- The large gear of both 5:1 stages in a robot's lift; six in each robot, 60,000 a year.
- Mates with a 12-tooth acetal pinion: module 1.058 (24 diametral pitch), 20° pressure angle, profile shift +0.3, face 6.35 mm, centres 38.1 mm apart.
- Sits on a 3.175 mm square shaft, in a place 9.525 mm long.
- In the first stage it turns the shaft with up to 0.68 N m.
- In the last stage two gears sit side by side and turn an arm through two steel dowels, 6.0 mm in diameter, 12.7 mm either side of the shaft's centre. Each gear passes up to 1.5 N m.
- Tooth force up to 57 N, up to 20 rpm at the first-stage gear.
- Dry, no grease, indoors.

Sixty teeth give 5:1 with the 12-tooth pinion. That pinion is shifted +0.3 against undercut, so this gear takes -0.3 and the centres stay at 38.1 mm. Gear and pinion are both acetal, and dry that pair wears faster than acetal on nylon; it is acceptable here because the pitch line moves at no more than 0.07 m/s. Moulding suits 60,000 a year.

One shape serves both stages. The hub has a 3.3 mm square bore with lead-ins and is 9.2 mm long, which leaves 0.3 mm of end play. For the arm, two bosses have 6.1 mm holes at 12.7 mm. Each dowel pushes with 1.5 / 0.0254 = 59 N, and over the boss's 6.35 mm length that is only 1.6 MPa.

Solid, the gear would be 6.35 mm thick and would sink and warp as it cooled. The body is therefore a 2 mm web in the middle, with a rim 2.6 mm thick under the teeth. Recesses, hub and bosses have 1° of draft both ways from the middle plane, where the mould parts. Six narrow curved slots pierce the web.

The model, in build123d:

```python
"""Gear."""

from math import acos, cos, degrees, pi, radians, sin, tan
from build123d import *

P = 12.7  # hole pitch
SQUARE_BORE = 3.3
BORE_LEAD_IN = 0.5
DRAFT = 1.0
END_PLAY = 0.3  # a moulded hub is so much shorter than its place on the shaft
MODULE, PRESSURE_ANGLE = 25.4 / 24, 20.0  # 24 diametral pitch
GEAR_TEETH = 60
SHIFT = 0.3
BACKLASH = 0.16
GEAR_FACE, HUB_L, HUB_D, GEAR_WEB, GEAR_RIM_D, GEAR_BOSS_D = 6.35, 9.525, 8.0, 2.0, 55.0, 9.4
GEAR_SLOTS, GEAR_SLOT_W, GEAR_SLOT_SWEEP, GEAR_SLOT_R = 6, 1.6, 44.0, (19.5, 23.5, 25.0)
SLEEVE_D = 6.0
SLEEVE_FIT = 0.1


def polar(r, angle):
    return r * cos(radians(angle)), r * sin(radians(angle))


def square_hub(diameter, length):
    """A hub about z = 0, drafted both ways."""
    with BuildPart() as hub:
        with BuildSketch():
            Circle(diameter / 2)
        extrude(amount=(length - END_PLAY) / 2, both=True, taper=DRAFT)
    return hub.part


def square_bore(length, draft=0.0):
    """The room for the drive shaft, with a lead-in at each end; a long one opens from its middle."""
    with BuildPart() as bore:
        with BuildSketch():
            Rectangle(SQUARE_BORE, SQUARE_BORE)
        extrude(amount=length / 2, both=True, taper=-draft)
        for side in (1, -1):
            with BuildSketch(Plane((0, 0, side * length / 2), x_dir=(1, 0, 0), z_dir=(0, 0, -side))):
                Rectangle(SQUARE_BORE + 2 * BORE_LEAD_IN, SQUARE_BORE + 2 * BORE_LEAD_IN)
            extrude(amount=BORE_LEAD_IN, taper=45)
    return bore.part


def gear_outline(teeth, shift):
    """Involute teeth, one of them on +x."""
    pitch_r, pressure = MODULE * teeth / 2, radians(PRESSURE_ANGLE)
    base_r, tip_r, root_r = pitch_r * cos(pressure), pitch_r + MODULE * (1 + shift), pitch_r - MODULE * (1.25 - shift)
    thickness = MODULE * (pi / 2 + 2 * shift * tan(pressure)) - BACKLASH / 2
    start_r = max(base_r, root_r)

    def half(r):
        roll = acos(base_r / r)
        return degrees(thickness / 2 / pitch_r + tan(pressure) - pressure - tan(roll) + roll)

    flank = [(r, half(r)) for r in (start_r, (start_r + tip_r) / 2, tip_r)]
    with BuildSketch() as outline:
        with BuildLine():
            for k in range(teeth):
                at, after = k * 360 / teeth, (k + 1) * 360 / teeth
                ThreePointArc([polar(r, at - a) for r, a in flank])
                Line(polar(tip_r, at - half(tip_r)), polar(tip_r, at + half(tip_r)))
                ThreePointArc([polar(r, at + a) for r, a in flank])
                gap = [polar(start_r, at + half(start_r)), polar(start_r, after - half(start_r))]
                if root_r < start_r:
                    gap[1:1] = [polar(root_r, at + half(start_r) + 1), polar(root_r, after - half(start_r) - 1)]
                Polyline(gap)
        make_face()
    return outline.sketch


teeth, hub, bore = gear_outline(GEAR_TEETH, -SHIFT), square_hub(HUB_D, HUB_L), square_bore(HUB_L)
with BuildPart() as piece:
    extrude(teeth, amount=GEAR_FACE / 2, both=True, dir=(0, 0, 1))
    for side in (1, -1):
        with BuildSketch(Plane.XY.offset(side * GEAR_WEB / 2)):
            Circle(GEAR_RIM_D / 2)
        extrude(amount=side * GEAR_FACE, taper=-DRAFT, mode=Mode.SUBTRACT)
    add(hub)
    with BuildSketch():  # bosses for the arm's two dowels
        with Locations((P, 0), (-P, 0)):
            Circle(GEAR_BOSS_D / 2)
    extrude(amount=GEAR_FACE / 2, both=True, taper=DRAFT)
    with Locations((P, 0), (-P, 0)):
        Hole((SLEEVE_D + SLEEVE_FIT) / 2)
    with BuildSketch():
        for k in range(GEAR_SLOTS):
            with BuildLine(mode=Mode.PRIVATE) as swirl:
                ThreePointArc([polar(r, k * 360 / GEAR_SLOTS + GEAR_SLOT_SWEEP * n / 2) for n, r in enumerate(GEAR_SLOT_R)])
            SlotArc(swirl.edge(), GEAR_SLOT_W)
    extrude(amount=GEAR_WEB / 2, both=True, mode=Mode.SUBTRACT)
    add(bore, mode=Mode.SUBTRACT)

result = piece.part
```
